The moving end of a cable drag chain has to be held above a carriage floor.

- Datum: the floor's top, midway between two M8 threads in it that lie 160 mm apart across the track. x points toward the carriage's middle.
- The floor ends at x = −19 mm.
- The chain arrives from the −x side. The underside of its end foot is 222 mm up, and the foot runs from x = 62 to 122.
- The foot is held by two M6 screws from above, at x = 80, 192 mm apart.
- Nobody can hold a nut under the chain once it is laid in.
- The chain pulls and pushes along x with up to 150 N as the carriage starts and stops. This force runs through the middle of its links, 26 mm above the underside of its end foot.
- Coolant mist and chips. Quantity: 20 a year.

A Z of 4 mm sheet does it: a foot on the floor, an upright, and a shelf under the chain's end. The foot points back to the two M8 screws and stops 1 mm short of the floor's edge. The shelf points forward and reaches 22 mm past the chain's foot, so that foot rests on it over its whole length.

The width is 220 mm. The M6 holes lie 192 mm apart, which leaves 14 mm from their centres to the edges. Sheet of 4 mm is too thin for a good M6 thread, so clinch nuts are pressed in from below and the chain is screwed down from above.

The worst section is the foot at its two 9 mm holes, whose middle lies 246 mm below the chain's pull: 150 × 246 / (202 × 4² / 6) = 69 MPa, easy for S235. It is laser-cut, folded twice and powder-coated, with no tooling of its own.

The model, in build123d:

```python
"""Chain bracket. The brief's datum lies at x = -754, y = 30, z = 515 here, and the axes point the same way."""

import functools
from typing import NamedTuple
from build123d import *

POSE = {"track": 90, "S": -131, "L": 43, "U": 27, "R": -36, "B": -102, "T": 13}


def grid(us, vs):
    return [(u, v) for u in us for v in vs]


def row(count, pitch, middle=0):
    return [middle + pitch * (k - (count - 1) / 2) for k in range(count)]


def about(spots, at):
    return [(u + at[0], v + at[1]) for u, v in spots]


class Cut(NamedTuple):
    """A machined feature, cut from one side between two levels of that axis. Its spots are the two other coordinates.
    face: a flat of d = (length, width); pocket: the same with walls and round corners; room: a round pocket; seat: a round fit with a lead-in; spot: a flat-bottomed counterbore; drill, ream, tap."""
    kind: str
    side: str
    top: float
    floor: float
    d: float | tuple
    spots: list = [(0, 0)]
    cored: float = 0  # the hole that is already there
    fine: float = 0  # the pitch of a fine thread
    pointed: bool = False  # a blind hole that ends in its drill's point

    @property
    def pitch(self):
        return self.fine or PITCH[self.d]

    @property
    def tap_drill(self):
        return round(self.d - self.pitch, 1)


SIDES = {"+X": (1, 0, 0), "-X": (-1, 0, 0), "+Y": (0, 1, 0), "-Y": (0, -1, 0), "+Z": (0, 0, 1), "-Z": (0, 0, -1)}
PITCH = {3: 0.5, 4: 0.7, 5: 0.8, 6: 1, 8: 1.25, 10: 1.5, 12: 1.75, 16: 2, 20: 2.5, 24: 3}
CLEAR = {3: 3.4, 4: 4.5, 5: 5.5, 6: 6.6, 8: 9, 10: 11, 12: 13.5, 16: 17.5, 20: 22}
LEAD_IN, DRILL_POINT = 0.8, 0.3
CLINCH_HOLES = {"Clinch nut M4": 5.4, "Clinch nut M6": 8.7, "Standoff": 4.2, "Earth stud": 6}  # sheet is too thin to tap
POCKET_CORNER = 12
BED_TOP = 360
CROSS_TOP = 310
PAD_HEIGHT = 20
RAIL_Z = BED_TOP + PAD_HEIGHT
BLOCK_TOP = 70
CHAIN_Y = 30
CHAIN_RADIUS = 212
CHAIN_MOVING_X = -542
CHAIN_HOLES = grid([-42], row(2, 192))
TROUGH_SHEET = 3
CHAIN_Z = CROSS_TOP + TROUGH_SHEET
CHAIN_UPPER_Z = CHAIN_Z + 2 * CHAIN_RADIUS
SKID_HEIGHT = 40
SKID_Z = RAIL_Z + BLOCK_TOP
PLATE = 25
DECK_Z = SKID_Z + SKID_HEIGHT
DECK_TOP = DECK_Z + PLATE
BRACKET_X, BRACKET_WIDTH, BRACKET_SHEET, BRACKET_TOP, BRACKET_FOOT = -720, 220, 4, 110, 60
BRACKET_SCREWS = grid([BRACKET_X - 34], row(2, 160, CHAIN_Y))
DOWN = (Align.CENTER, Align.CENTER, Align.MAX)


def point(side, level, at=(0, 0)):
    u, v = at
    return Vector({"X": (level, u, v), "Y": (u, level, v), "Z": (u, v, level)}[side[1]])


def facing(side, level=0, at=(0, 0)):
    """A place on a face whose z points out to that side."""
    return Plane(point(side, level, at), x_dir=(0, 1, 0) if side[1] == "X" else (1, 0, 0), z_dir=SIDES[side]).location


def outline(points, plane=Plane.XY):
    """A closed sketch through points; a third number rounds that corner or, if negative, chamfers it."""
    with BuildSketch(plane) as sketch:
        corners = [p[:2] for p in points]
        turning = sum(a[0] * b[1] - a[1] * b[0] for a, b in zip(corners, corners[1:] + corners[:1]))
        Polygon(*(corners if turning > 0 else corners[::-1]), align=None)
        for u, v, size in (p for p in points if len(p) > 2):
            corner = sketch.vertices().sort_by_distance((u, v))[0]
            if size > 0:
                fillet(corner, size)
            else:
                chamfer(corner, -size)
    return sketch.sketch


def oblong(length, width, corner, at=(0, 0)):
    return [(at[0] + u * length / 2, at[1] + v * width / 2, *[corner] * bool(corner)) for u, v in ((-1, -1), (1, -1), (1, 1), (-1, 1))]


def profile(points, at=Location()):
    """Half the section of a round piece, as (radius, height)."""
    return outline(points, Plane(at * Plane.XZ.location))


def turned(points, at=Location(), mode=Mode.ADD):
    """Adds a round body about the z of a place."""
    revolve(profile(points, at), Axis(Plane(at).origin, Plane(at).z_dir), mode=mode)


def rod(d, z0, z1, mode=Mode.ADD):
    """Adds a cylinder between two heights, at the current places."""
    add(Solid.make_cylinder(d / 2, abs(z1 - z0), Plane.XY.offset(min(z0, z1))), mode=mode)


def machine(cuts):
    """Takes the machined features off the piece that is being built."""
    for cut in cuts:
        depth = abs(cut.top - cut.floor)
        with BuildPart(mode=Mode.PRIVATE) as tool:
            if cut.kind == "face":
                Box(*cut.d, depth, align=DOWN)
            elif cut.kind == "pocket":
                extrude(outline(oblong(*cut.d, POCKET_CORNER)), -depth)
            elif cut.kind == "seat":
                r = cut.d / 2
                turned([(0, 1), (r + LEAD_IN + 1, 1), (r, -LEAD_IN), (r, -depth), (0, -depth)])
            elif cut.kind == "spigot":
                r = cut.cored / 2
                turned([(r - LEAD_IN - 1, 1), (cut.d / 2, 1), (cut.d / 2, -depth), (r, -depth), (r, -LEAD_IN)])
            elif cut.pointed:
                turned([(0, 0), (cut.d / 2, 0), (cut.d / 2, -depth), (0, -depth - DRILL_POINT * cut.d)])
            else:
                rod(cut.d, -depth, 0)
            if cut.kind == "tap":
                rod(cut.tap_drill, -depth - 3 * cut.pitch, 0)
        with Locations(*[facing(cut.side, cut.top, at) for at in cut.spots]):
            add(tool.part, mode=Mode.SUBTRACT)


def folded(points, thickness, plane):
    """The section of a bent sheet: it lies to the left of the points, and its inside radius is its thickness."""
    turns = [(b[0] - a[0]) * (c[1] - b[1]) - (b[1] - a[1]) * (c[0] - b[0]) for a, b, c in zip(points, points[1:], points[2:])]
    normals = [Vector(a[1] - b[1], b[0] - a[0]).normalized() for a, b in zip(points, points[1:])]
    shifts = [normals[0], *((m + n) / (1 + m.dot(n)) for m, n in zip(normals, normals[1:])), normals[-1]]
    inner = [(p[0] + thickness * s.X, p[1] + thickness * s.Y) for p, s in zip(points, shifts)]
    near = [(*p, thickness * (2 if t > 0 else 1)) for p, t in zip(points[1:], turns)]
    far = [(*p, thickness * (1 if t > 0 else 2)) for p, t in zip(inner[1:], turns)]
    return outline([points[0], *near, points[-1], inner[-1], *far[::-1], inner[0]], plane)


def clinched(name, side, level, thickness, spots):
    """Holes for self-clinching parts, drilled from the side where their threads are used."""
    return Cut("drill", side, level, level - thickness * sum(SIDES[side]), CLINCH_HOLES[name], spots)


def bent(points, thickness, plane, length, cuts):
    """A sheet of one bent section, drawn out from its plane, with its laser-cut holes."""
    with BuildPart() as piece:
        extrude(folded(points, thickness, plane), length, dir=plane.z_dir)
        machine(cuts)
    return piece.part


def punched(side, level, screw, spots):
    """Clearance holes through the sheet that lies at that level."""
    return Cut("drill", side, level + sum(SIDES[side]) * 6, level - sum(SIDES[side]) * 6, CLEAR[screw], spots)


CHAIN_MOVING_SCREWS = about(CHAIN_HOLES, (CHAIN_MOVING_X - POSE["track"], CHAIN_Y))
BRACKET_CUTS = [clinched("Clinch nut M6", "+Z", CHAIN_UPPER_Z, BRACKET_SHEET, CHAIN_MOVING_SCREWS)]


@functools.cache
def make_chain_bracket():
    top = CHAIN_UPPER_Z - BRACKET_SHEET
    return bent([(BRACKET_X - BRACKET_FOOT + 8, DECK_TOP), (BRACKET_X + BRACKET_SHEET, DECK_TOP), (BRACKET_X + BRACKET_SHEET, top), (BRACKET_X + BRACKET_TOP, top)], BRACKET_SHEET,
                Plane.XZ.offset(-CHAIN_Y - BRACKET_WIDTH / 2), BRACKET_WIDTH, [punched("+Z", DECK_TOP, 8, BRACKET_SCREWS), *BRACKET_CUTS])


result = make_chain_bracket()
```
